- The white body skin of a human-shaped serving robot. It hides a steel mast and carries only itself and its trim.
- Datum: floor midway between the drive wheels; x left, y rearward, z up.
- It stands on a deck at z = 440, inside an opening of 367 x 346 mm centred at y = −9.
- Mast lugs on the back, faces at y = 156, take M4 screws at x = ±50, z = 647, 672, 964 and 989.
- Arm flanges of 66 mm diameter pass through both flanks at y = 5, z = 1,021. The arms begin at x = ±176.5.
- A dark band, 204 mm wide, must show from z = 639 in front over the top to y = 126.
- Access from behind: 140 x 256 mm centred at z = 818, and 184 x 130 mm at z = 556.
- Wiped daily, so no seams; glossy paint. No glass-fibre laminating.
- 120 a year.

A seamless hollow body at 120 a year suits rotational moulding, whose mould costs far less than an injection tool. Nylon holds paint and glue. The shell is moulded closed with a 4 mm wall; a router then opens the foot, the band and both hatches, and a hole saw the shoulders.

Nylon's drawback is that it swells, by up to 0.8 %. Standing on the deck, the shell rises 581 × 0.008 = 4.6 mm at the shoulders. Tight holes would bind, so the eight M4 screws pass through 10 mm holes and the flanges through 76 mm ones. The upper holes are drilled 2 mm low, which shares the rise between both sides of the clearance.

The flanks lean out by 1.8 degrees, from 324 mm across at the shoulders to about 361 mm at the foot, inside the 367 mm opening. The band's opening has 18 mm corners below. Four 5 mm holes round the lower hatch take inserts for its cover.

The part in CadQuery (millimetres):

```python
"""Torso shell."""

import math
import cadquery as cq

SHELL = 4
WAIST_Z = 440
TORSO_BACK, TORSO_HALF, TORSO_FLARE, TORSO_CROWN = 160, 162, 1.8, 5
TORSO_EDGE, RIM_EDGE = (68, 62, 50), 46  # how far the round flanks reach in x, y and z, and in y at the fuller corners of the rim
TORSO_SIDE = [(-179, 400), (-177, 522), (-172, 640), (-167, 760), (-161, 880), (-152, 950), (-143, 1005), (-135, 1042), (-120, 1066), (-90, 1083),
              (-45, 1098), (10, 1110), (70, 1119), (112, 1125), (132, 1131), (147, 1134), (157, 1128), (TORSO_BACK, 1114)]  # y, z from the belly over the top, to the raised rim behind the neck
BAND_HALF = 102
BAND_Z = 639
BAND_R = 18
BAND_REAR = 126
BAND_REAR_R = 8
HATCH_W, HATCH_Z, HATCH_H, HATCH_R = 140, 818, 256, 12  # service opening in the back
SERVICE_W = 184
SERVICE_Z = 556
SERVICE_H = 130
SERVICE_SCREWS = [(x, SERVICE_Z + z) for x in (-70, 70) for z in (-71, 71)]
FLOAT_HOLE = 10
SWELL_DROP = 2  # its upper holes are drilled this far low, since they rise by up to 4.6 as the nylon swells
SHOULDER = cq.Vector(217, 5, 1021)
SHOULDER_HOLE = 76
TAB_HOLES = (50, 10)
TAB_Z = (662, 974)
SIDES = (1, -1)  # left, right


def sind(a):
    return math.sin(math.radians(a))


def cosd(a):
    return math.cos(math.radians(a))


def tand(a):
    return math.tan(math.radians(a))


def torso_profile():
    points = [cq.Vector(0, y, z) for y, z in TORSO_SIDE]
    front = cq.Edge.makeSpline(points, tangents=[points[1] - points[0], cq.Vector(0, 0, -1)])
    back = cq.Edge.makeLine(points[-1], cq.Vector(0, TORSO_BACK, TORSO_SIDE[0][1]))
    return cq.Wire.assembleEdges([front, back])


PROFILE = torso_profile()


def torso_point(along, across, wall=0):
    """A point of the torso, along its side profile (0 to 1) and across it (to 1 the front, to 2 the round flank), a wall under the skin."""
    def skin(s, t):
        p, flank = PROFILE.positionAt(min(max(s, 0), 1)), 90 * max(abs(t) - 1, 0)
        flat, inset, low = 1 - TORSO_EDGE[0] / TORSO_HALF, 1 - cosd(flank), TORSO_SIDE[0][1]
        share = flat * min(abs(t), 1) + (1 - flat) * sind(flank)
        height = (p.z - low) / (TORSO_SIDE[-1][1] - low)
        reach = TORSO_EDGE[1] + (RIM_EDGE - TORSO_EDGE[1]) * height ** 8 * max(p.y / TORSO_BACK, 0) ** 2
        y = p.y * (1 - inset * reach / TORSO_BACK) + TORSO_CROWN * share ** 2 * (TORSO_BACK - p.y) / (2 * TORSO_BACK)
        z = p.z - inset * TORSO_EDGE[2] * height
        return cq.Vector(math.copysign(share, t) * (TORSO_HALF + (SHOULDER.z - z) * tand(TORSO_FLARE)), y, z)
    if abs(across) == 2:
        normal = cq.Vector(math.copysign(cosd(TORSO_FLARE), across), 0, sind(TORSO_FLARE))
    else:
        normal = (skin(along, across + 0.001) - skin(along, across - 0.001)).cross(skin(along + 0.0001, across) - skin(along - 0.0001, across)).normalized()
    return skin(along, across) - normal * wall


def torso(wall=0):
    """The torso, lofted from flank to flank, or what lies a wall inside it."""
    along = [v / 1000 for v in (0, 60, 120, 180, 240, 290, 330, 355, 370, 380, 390, 400, 415, 435, 460, 485, 510, 530, 542, 550, 557, 564, 571, 578, 585, 593, 605, 625, 660, 720, 800, 900, 1000)]
    half = [0.25, 0.5, 0.7, 0.82, 0.91, 0.97, 1.03, 1.1, 1.2, 1.32, 1.45, 1.6, 1.75, 1.88, 2]
    sections = []
    for across in [-t for t in half[::-1]] + [0] + half:
        points = [torso_point(s, across, wall) for s in along]
        sections.append(cq.Wire.assembleEdges([cq.Edge.makeSpline(points, parameters=along), cq.Edge.makeLine(points[-1], points[0])]))
    return cq.Workplane(obj=cq.Solid.makeLoft(sections))


def band_front():
    return (
        cq.Workplane("XZ", origin=(0, -60, BAND_Z + 300))
        .rect(2 * BAND_HALF, 600)
        .extrude(200)
        .edges("|Y")
        .fillet(BAND_R)
    )


def band_top():
    return (
        cq.Workplane("XY", origin=(0, BAND_REAR - 200, SHOULDER.z))
        .rect(2 * BAND_HALF, 400)
        .extrude(200)
        .edges("|Z")
        .fillet(BAND_REAR_R)
    )


def back_opening(z, width, height):
    return (
        cq.Workplane("XZ", origin=(0, TORSO_BACK + 10, z))
        .rect(width, height)
        .extrude(20)
        .edges("|Y")
        .fillet(HATCH_R)
    )


def back_bores(points, d):
    """Bores through the back at x, z."""
    return cq.Workplane("XZ", origin=(0, TORSO_BACK + 10, 0)).pushPoints(points).circle(d / 2).extrude(20)


def back_screws(inner):
    """x, z of the four screws of the back cover (inner), or of the torso."""
    return [(k * TAB_HOLES[0], z + way * TAB_HOLES[1] * (1 if inner else -1.5)) for k in SIDES for z, way in zip(TAB_Z, (1, -1))]


def float_holes():
    """x, z of the torso's holes round those eight screws."""
    return [(x, z - SWELL_DROP * (z > HATCH_Z)) for inner in (True, False) for x, z in back_screws(inner)]


below_waist = cq.Workplane("XY", origin=(0, 0, WAIST_Z)).rect(600, 600).extrude(-200)
shoulder_bore = (
    cq.Workplane("YZ", origin=(-200, SHOULDER.y, SHOULDER.z - SWELL_DROP))
    .circle(SHOULDER_HOLE / 2)
    .extrude(400)
)

result = (
    torso()
    .cut(below_waist)
    .cut(torso(SHELL))
    .cut(band_front())
    .cut(band_top())
    .cut(back_opening(HATCH_Z, HATCH_W, HATCH_H))
    .cut(back_opening(SERVICE_Z, SERVICE_W, SERVICE_H))
    .cut(back_bores(SERVICE_SCREWS, 5))
    .cut(shoulder_bore)
    .cut(back_bores(float_holes(), FLOAT_HOLE))
)
```
